A prosthetic fingertip hinges on this pin, which joins its fork to the tongue of the segment behind. All distances are from the fork's outer face on the side where the pin goes in.
- First cheek, 0 to 3.1 mm: flat-sided seat 4.5 mm across, 7.1 mm high for 1.6 mm and then 5.6 mm.
- Tongue, in the slot from 3.1 to 10.3 mm: round 5.6 mm bore, turning through 87° on the pin.
- Second cheek: the same 4.5 mm seat, 5.6 mm high, narrowing to 4.8 mm between 10.8 and 11.9 mm, then a recess 6.4 mm high.
- Square to the seat's height, the closing line loads the joint with 31 N toward the wrist, and a knock on the fingertip with 55 N away from it.
- No tools or glue for assembly, and neither end may stand out by more than 0.5 mm.
- Quantity: 40 a year.

There are only 13.4 mm to work with, too little for a solid bearing and a separate snap. The legs therefore run through the joint: the slit is 9.1 mm long, 2 mm wide at its root and 1.7 mm at its mouth. The flats key the pin so that the legs lie one above the other, and the line loads both edgewise. Half of a knock's 55 N on some 11 mm² is 2.5 MPa in shear.

The barbs are 5.5 mm across. They slip through the tongue's bore, close by 0.7 mm to pass the 4.8 mm eye, and open behind it with 0.3 mm of end play. The shank is 5.2 mm with flats 4.2 mm apart, and the head 6.8 mm wide and 1.6 mm long. I print it in PLA lying on a flat, which lays the beads along the legs.

The model, in build123d:

```python
"""Fingertip pin."""

from collections import namedtuple
from build123d import *

LEAD_IN = 0.3
DIGIT_BORE = 5.6
PIN_PLAY = 0.4
PIN_FLAT = 0.5             # off each side: the pin lies on the bed, and bears in its seat, on these flats
HEAD_OVER = 1.2
BARB_LAND = 0.3
Fit = namedtuple("Fit", "bore barbs neck lips nose eye waist slit")
TIP_FIT = Fit(DIGIT_BORE, 5.5, 4.4, (2.4, 2.4), 1.2, 1.1, (3.3, 2.9), (9.1, 2, 1.7))   # the barbs close to 4.1, for an eye of 4.8
FINGERTIP_PIN = (13.4, 1.6, TIP_FIT)
FAR = 60                   # cuts run out so far


def snap_pin(length, head, fit, capped=False):
    """A pin along +Y from its keyed head. Its barbs pass the running bore, and spring out behind the last, narrower eye.

    The neck is two flats, which leave the legs their whole width. The capped form, with a round neck for a round eye, is not used for this pin.
    """
    bore, nose, barb, neck, (leg, root, mouth) = fit.bore, fit.nose, fit.barbs / 2, fit.neck / 2, fit.slit
    radius = (bore - PIN_PLAY) / 2
    thick, shoulder, (taper, waist) = 2 * (radius - PIN_FLAT), length - nose, (length - back for back in fit.waist)
    with BuildPart() as part:
        # Shank and barbs
        with BuildSketch(Plane.XY):
            Polygon((0, 0), (radius, 0), (radius, taper), (neck, waist), (neck, shoulder), (barb, shoulder),
                    (barb, shoulder + BARB_LAND), (neck, length), (0, length), align=None)
            if not capped:
                mirror(about=Plane.YZ)
        if capped:
            revolve(axis=Axis.Y)
            with BuildSketch(Plane.XZ.offset(-shoulder)):  # oval barbs pass the round eye as the legs close
                Circle(bore)
                Ellipse(barb + 0.05, neck + 0.05, mode=Mode.SUBTRACT)
            extrude(amount=-nose, mode=Mode.SUBTRACT)
        else:
            extrude(amount=radius, both=True)
            with BuildSketch(Plane.XY):
                Polygon((0, 0), (radius, 0), (radius, shoulder), (barb, shoulder), (barb, shoulder + BARB_LAND),
                        (radius - LEAD_IN / 2, length), (0, length), align=None)
            revolve(axis=Axis.Y, mode=Mode.INTERSECT)
        Box(FAR, 2 * FAR, thick, mode=Mode.INTERSECT)

        # Head and slit
        with BuildSketch(Plane.XY):
            RectangleRounded(bore + HEAD_OVER, head, 0.3, align=(Align.CENTER, Align.MIN))
        extrude(amount=thick / 2, both=True)
        with BuildSketch(Plane.XY):
            with Locations((0, length - leg + root / 2)):
                Circle(root / 2)
                Polygon((-root / 2, 0), (root / 2, 0), (mouth / 2, leg - root / 2), (-mouth / 2, leg - root / 2), align=None)
        extrude(amount=thick, both=True, mode=Mode.SUBTRACT)
    return part.part


result = snap_pin(*FINGERTIP_PIN)
```
